- Job: the plain bearing in the joints of a robotic hand's fingers and thumb.
- Shaft: a hardened steel pin, 2.49 mm in diameter (2.5 mm in one of the thumb's joints), greased at assembly.
- Seat: a reamed bore of 3.49 mm in an aluminium cheek. The thinnest cheeks are 2.0 mm thick, and other parts run close beside both of their faces.
- Motion: slow swings of up to 90°, back and forth.
- Load: two of these share each finger joint. In a grip each carries about 153 N; if someone leans on a fingertip with 8 kg, 1,200 N at rest.
- Play must be small, as it shows at the fingertip.
- Dry rooms, no relubrication planned.
- 21 go into each hand, so 21,000 are needed a year.

At 21,000 a year a plain ring from an automatic lathe is the cheapest bearing, and one size for all these joints keeps it so. Phosphor bronze runs well on hardened steel with grease.

The length is 2 mm, the full thickness of the thinnest cheek, with no flange, since neighbours run close on both sides. The pressure is 153 / (2.5 × 2) = 31 MPa in a grip and 1,200 / (2.5 × 2) = 240 MPa when someone leans on the finger. Hard-drawn phosphor bronze, which yields near 400 MPa, bears that at rest; soft bar yields at about 150 MPa and would be dented, so the bar must be ordered hard-drawn.

The outside is 3.52 mm, so it presses into its 3.49 mm seat with 0.03 mm of interference. One end is tapered by 0.1 mm a side over 0.3 mm to start it straight. The wall is 0.5 mm. The bore is 2.52 mm, which leaves 0.03 mm for the pin; pressing closes it slightly, so a reamer goes through once more afterwards.

The model, in build123d:

```python
"""Bush."""

from build123d import *

ADD = Mode.ADD
PIN = 2.5
PIN_PLAY = 0.01
FREE = 0.03
PIN_BORE = PIN - PIN_PLAY + FREE  # every pivot is hardened steel in greased bronze
BUSH_D = 3.5
BUSH_LENGTH = 2
UPPER_PIN, UPPER_BUSH_D = 3, 4  # the swing axis: the lower seats are reamed through the upper ones
KNUCKLE_SLOT = 4.5
BRACKET_HALF = 5.8
PLATE_IN = 7
RINGS = {  # bore, outside and length; a bush has its reamer run through again once it is pressed in
    "Bush": (PIN_BORE, BUSH_D + 0.02, BUSH_LENGTH), "Upper swing bush": (UPPER_PIN + FREE, UPPER_BUSH_D + 0.02, BUSH_LENGTH),
    "Bend bush": (PIN_BORE, BUSH_D + 0.02, BUSH_LENGTH), "Tail spacer": (PIN + 0.1, 5, 4.4),
    "Spring sleeve": (PIN_BORE, 3.3, KNUCKLE_SLOT - 0.2),
}
FLANGES = {"Bend bush": (5, PLATE_IN - BRACKET_HALF - 0.05)}  # across and thick


def outline(*corners):
    """A polygon; a third number rounds that corner."""
    with BuildSketch() as sketch:
        Polygon(*[corner[:2] for corner in corners], align=None)
        for a, b, radius in (corner for corner in corners if len(corner) == 3 and corner[2]):
            fillet(sketch.vertices().sort_by_distance((a, b, 0))[0], radius)
    return sketch.sketch


def spun(*points, mode=ADD):
    """A body of revolution about z from (diameter, z)."""
    revolve(Plane.XZ * outline(*[(d / 2, z) for d, z in points]), Axis.Z, mode=mode)


name = "Bush"

bore, outside, length = RINGS[name]
with BuildPart() as bush:
    spun((bore, 0), (outside, 0), (outside, length - 0.3), (outside - 0.2, length), (bore, length))
    if name in FLANGES:
        flange, thick = FLANGES[name]
        spun((bore, -thick), (flange, -thick), (flange, 0), (bore, 0))

result = bush.part
```
